Where a robot's cable conduit ends at a panel, the bundle must be gripped so that its twisting never reaches the plugs. This part holds the grip. Datum: the conduit's axis is z, z = 0 on the panel's inner face.

- A lock nut on the axis, 34.6 mm over its corners, stands 5 mm high. The gland's M25 thread comes through it to z 6.
- Panel: two M4 threads at (2, 25) and (11, 25).
- Grip: a bought P-clip, 12 mm wide, centred at z 14.5. Its flat foot lies at x −10.3, facing the axis, and its M5 screw is at y 14.5.
- Behind the clip's foot a small plug pair is carried too, with its lead tied near y −20.
- The bundle may pull with 50 N along z.
- Stay within 30 mm of the panel, 35 mm either way in y, and below x 18.
- Each robot has two ends to equip: 2,000 a year.

The lock nut blocks the panel out to 17.3 mm, so the foot stands beside it, from y 18 to 32, on two M4 screws. From there the sheet bends up, and a tongue runs sideways over the nut, 3.5 mm clear of it and 2.5 mm clear of the gland's thread.

One piece of 3 mm DC01, laser-cut and bent once, does this. The tongue is as wide as the clip, 12 mm, and its face lies 10.3 mm from the axis, so the bundle runs straight out of the conduit.

The clip's M5 thread is tapped in the sheet. That is under four turns, so it needs a limited torque, but no nut has to be held behind.

The tongue runs on to y −26 with a waist 8 mm wide at y −20. A cable tie sits in the waist and can't slide off.

A 50 N pull acts about 12 mm from the upright's middle: 600 N mm on a 14 × 3 mm section is 29 MPa. Its 25 mm offset to the side adds 13. Zinc plating protects it.

The model, in OpenSCAD:

```openscad
/* Clamp angle. Stands inside a conduit gland, whose axis is z. Its tongue carries the bundle's clip, and behind that the user wires' plug pair, tied at the waist. */

$fn = 96;
eps = 0.01;

CLEAR = 4.5;  // M4
PANEL_T = 3;
TIE_HOLE = 4;
P_CLIP_D = 16;  // diameter of the cable, pipe or hose that it holds
P_CLIP_W = 12;  // width of the steel band
P_CLIP_T = 0.8;  // thickness of the band
P_CLIP_LINER = 1.5;  // thickness of the rubber under the band
P_CLIP_HX = 14.5;  // from the bundle's axis to the screw
CLIP_H = P_CLIP_D / 2 + P_CLIP_LINER + P_CLIP_T;  // the bundle's axis over the clip's foot
CLIP_Z = 14.5;  // the clip's middle from the panel
ANGLE_T = PANEL_T;
ANGLE_YS = [18, 32];
ANGLE_FOOT = 17;
ANGLE_TIP = -26;
ANGLE_R = 2;
ANGLE_SCREWS = [for (x = [2, 11]) [x, (ANGLE_YS[0] + ANGLE_YS[1]) / 2]];
ANGLE_TIE_Y = -20;
ANGLE_WAIST = 8;
TONGUE_EDGE = [
    [ANGLE_TIE_Y + TIE_HOLE / 2, P_CLIP_W / 2, 0],
    [ANGLE_TIE_Y + TIE_HOLE / 2, ANGLE_WAIST / 2, 0],
    [ANGLE_TIE_Y - TIE_HOLE / 2, ANGLE_WAIST / 2, 0],
    [ANGLE_TIE_Y - TIE_HOLE / 2, P_CLIP_W / 2, 0],
    [ANGLE_TIP, P_CLIP_W / 2, ANGLE_R]
];
TONGUE_OUTLINE = concat(
    [[ANGLE_YS[1], CLIP_Z + P_CLIP_W / 2, ANGLE_R]],
    [for (c = TONGUE_EDGE) [c[0], CLIP_Z + c[1], c[2]]],
    [for (i = [len(TONGUE_EDGE) - 1 : -1 : 0]) let (c = TONGUE_EDGE[i]) [c[0], CLIP_Z - c[1], c[2]]],
    [[ANGLE_YS[1], CLIP_Z - P_CLIP_W / 2, 0]]
);

face = -CLIP_H;
back = -CLIP_H - ANGLE_T;
side = [
    [ANGLE_FOOT, 0, 0],
    [ANGLE_FOOT, ANGLE_T, 0],
    [face, ANGLE_T, ANGLE_T],
    [face, CLIP_Z, 0],
    [back, CLIP_Z, 0],
    [back, 0, 2 * ANGLE_T]
];
plan = [
    [back - 1, ANGLE_YS[0], 0],
    [ANGLE_FOOT, ANGLE_YS[0], ANGLE_R],
    [ANGLE_FOOT, ANGLE_YS[1], ANGLE_R],
    [back - 1, ANGLE_YS[1], 0]
];

function xy(c) = [c[0], c[1]];
function unit(v) = v / norm(v);

// The points of a square corner p, rounded from direction u to direction v.
function corner(p, u, v, radius) =
    radius == 0 ? [p] :
    [for (a = [0 : 360 / $fn : 90]) p + radius * ((1 - sin(a)) * u + (1 - cos(a)) * v)];

// A shape through square corners [x, y, radius].
module outline(corners) {
    n = len(corners);
    polygon([
        for (i = [0 : n - 1])
            let (p = xy(corners[i]),
                 u = unit(xy(corners[(i + n - 1) % n]) - p),
                 v = unit(xy(corners[(i + 1) % n]) - p))
            each corner(p, u, v, corners[i][2])
    ]);
}

// A hole down from the origin.
module hole(d, depth) {
    translate([0, 0, -depth - eps])
        cylinder(d = d, h = depth + 2 * eps);
}

module bracket() {
    intersection() {
        translate([0, ANGLE_YS[1] + 1, 0])
            rotate([90, 0, 0])
                linear_extrude(ANGLE_YS[1] - ANGLE_YS[0] + 2)
                    outline(side);
        translate([0, 0, -1])
            linear_extrude(CLIP_Z + 2)
                outline(plan);
    }
}

module tongue() {
    translate([back, 0, 0])
        rotate([90, 0, 90])
            linear_extrude(ANGLE_T)
                outline(TONGUE_OUTLINE);
}

difference() {
    union() {
        bracket();
        tongue();
    }
    for (s = ANGLE_SCREWS)
        translate([s[0], s[1], ANGLE_T])
            hole(CLEAR, ANGLE_T);
    translate([face, P_CLIP_HX, CLIP_Z])
        rotate([0, 90, 0])
            hole(5, ANGLE_T);
}
```
